Each end of a 90 kg field robot has a tubular bumper, and this part passes the bumper's loads into the hull. It stands across the hull, a tub of 3 mm aluminium sheet with upright sides 382 mm apart inside; floor and sides meet in an inner radius of 3 mm. Measured from the middle of the floor, two round bumper feet of 25 mm lie 168 mm to each side and 29 mm up. They press on the outer face, and an M8 bolt from inside pulls each one tight. Crews lift the robot by its ends, so 441 N hangs 132 mm outboard of that face and puts 29 N m on each foot. We need 400 a year.

The foot tries to bend the part about a level line, so thickness counts most. I choose 10 mm plate, laser cut, in 5052-H32, which welds well to an aluminium tub.

The wall is 64 mm high at its ends, where the feet are. Its middle is cut down to 30 mm by a saddle 280 mm wide at the top, which saves about 0.22 kg. That leaves an upright strip 51 mm wide round each bolt, or 42 mm beside the 9 mm hole. If this strip takes the whole moment alone, the stress is 29,000 / (42 × 10²/6) = 41 MPa. Annealed 5052 beside a weld yields at about 90.

The width of 381.8 mm leaves 0.1 mm a side for fitting before welding. The lower corners are cut off by 4 mm to clear the tub's bend.

CAD program (OpenSCAD, mm):

```openscad
// Bumper wall, drawn lying flat: x runs across the hull, y up from the middle of the floor, z through the plate.
//
// FLOOR_Z, FLOOR_TOP and BUMPER_Z are heights above the ground.

$fn = 96;

eps = 0.01;
SIDES = [-1, 1];

CLEAR_8 = 9;
HULL_W = 388;
HULL_T = 3;
INSIDE_W = HULL_W - 2 * HULL_T;
FLOOR_Z = 130;
FLOOR_TOP = FLOOR_Z + HULL_T;
WELD_GAP = 0.1;
FITTED_W = INSIDE_W - 2 * WELD_GAP;
BEND_NOTCH = 4;  // clears the bend of the tub
BUMPER_SPAN = 336;
BUMPER_Z = 162;
BUMPER_WALL_T = 10;
BUMPER_WALL_H = 64;
SADDLE_W = 280;
SADDLE_H = 30;

module pair(dx, about = [0, 0])
    for (i = SIDES)
        translate([about[0] + i * dx / 2, about[1]])
            children();

module cross_wall(height)
    polygon([
        [-FITTED_W / 2 + BEND_NOTCH, 0],
        [FITTED_W / 2 - BEND_NOTCH, 0],
        [FITTED_W / 2, BEND_NOTCH],
        [FITTED_W / 2, height],
        [-FITTED_W / 2, height],
        [-FITTED_W / 2, BEND_NOTCH]
    ]);

// Open at the top, with sides at 45 degrees
module saddle() {
    depth = BUMPER_WALL_H - SADDLE_H;
    polygon([
        [-SADDLE_W / 2 + depth, SADDLE_H],
        [SADDLE_W / 2 - depth, SADDLE_H],
        [SADDLE_W / 2, BUMPER_WALL_H],
        [SADDLE_W / 2, BUMPER_WALL_H + eps],
        [-SADDLE_W / 2, BUMPER_WALL_H + eps],
        [-SADDLE_W / 2, BUMPER_WALL_H]
    ]);
}

linear_extrude(BUMPER_WALL_T)
    difference() {
        cross_wall(BUMPER_WALL_H);
        saddle();
        pair(BUMPER_SPAN, [0, BUMPER_Z - FLOOR_TOP])
            circle(d = CLEAR_8);
    }
```
